Where the lead leaves a servo's case, we need a piece that seals it, takes tugs on it and keeps it from bending sharply at the wall. Datum: the outer face of the end wall at the lead's centre, x outward.

The case, its bottom cover and the rubber cord between them leave a notch 6 mm wide and 3.4 mm high, through a wall 1.2 mm thick. Behind the wall is a slot from x = −1.2 to −3.2, with 8.4 mm of straight width and the notch's height. The three cores are 1.2 mm in diameter, side by side at 1.5 mm pitch. Outside, the frame leaves a gap 10 mm wide and 7 mm deep, and the case's underside is 4.3 mm below the datum.

The piece goes in from below before the bottom cover closes. It meets mud splashes and dust. Yearly need: 30,000.

Sealing against both the notch and the wires calls for a soft part, so it is moulded in TPE, with three pins forming the bores.

The neck is 6.6 × 3.74 mm free, a tenth over the notch each way, so closing the bottom cover squeezes it tight. Each bore is 1.0 mm on a 1.2 mm core, which seals and grips every wire by itself.

Tugs are taken by a keeper 8.4 mm wide and 0.9 mm thick in the slot behind the wall. It is wider than the notch by 1.2 mm at each side, so a tug must fold its soft ends before it can pull through. How hard a tug that takes is still to be tried on moulded pieces. Outside, a flange of 8.4 × 4 mm covers the notch's top and sides.

The nose runs out to 5.3 mm and tapers from 6.6 × 2.9 to 5.4 × 2.4 mm, so it bends more easily toward its end and spreads the wires' curve. It stays inside the frame's 7 mm gap.

CAD program (CadQuery, mm):

```python
"""Grommet."""

import cadquery as cq

CASE_WALL = 1.3  # the neck's length: 0.1 more than the wall at the notch
WIRE_PITCH, WIRE_BORE = 1.5, 1  # each bore of the grommet grips and seals its core
GROMMET_FLANGE, GROMMET_ROOT, GROMMET_TIP = (8.4, 4), (6.6, 2.9), (5.4, 2.4)
GROMMET_FLANGE_T, GROMMET_L = 1.3, 5.3
NECK_W, NECK_H, KEEPER_T, NECK_SQUEEZE = 6, 3.4, 0.9, 0.1  # the neck is drawn free, a tenth over its notch


def rounded_rect(width, height, radius):
    return cq.Sketch().rect(width, height).vertices().fillet(radius).reset()


def lead_way():
    """The grommet's three bores."""
    return (
        cq.Workplane("YZ")
        .workplane(offset=-CASE_WALL - KEEPER_T)
        .rarray(WIRE_PITCH, 1, 3, 1)
        .circle(WIRE_BORE / 2)
        .extrude(KEEPER_T + CASE_WALL + GROMMET_L)
    )


flange = cq.Workplane("YZ").placeSketch(rounded_rect(*GROMMET_FLANGE, 0.4)).extrude(GROMMET_FLANGE_T)
nose = (
    cq.Workplane("YZ")
    .workplane(offset=GROMMET_FLANGE_T)
    .placeSketch(
        rounded_rect(*GROMMET_ROOT, 0.5),
        rounded_rect(*GROMMET_TIP, 0.5).moved(cq.Location((0, 0, GROMMET_L - GROMMET_FLANGE_T))),
    )
    .loft()
)

# neck and keeper
neck = (
    cq.Workplane("YZ")
    .rect(NECK_W * (1 + NECK_SQUEEZE), NECK_H * (1 + NECK_SQUEEZE))
    .extrude(-CASE_WALL)
)
keeper = (
    cq.Workplane("YZ")
    .workplane(offset=-CASE_WALL)
    .placeSketch(rounded_rect(GROMMET_FLANGE[0], NECK_H, 0.4))
    .extrude(-KEEPER_T)
)

result = flange.union(nose).union(neck).union(keeper).cut(lead_way())
```
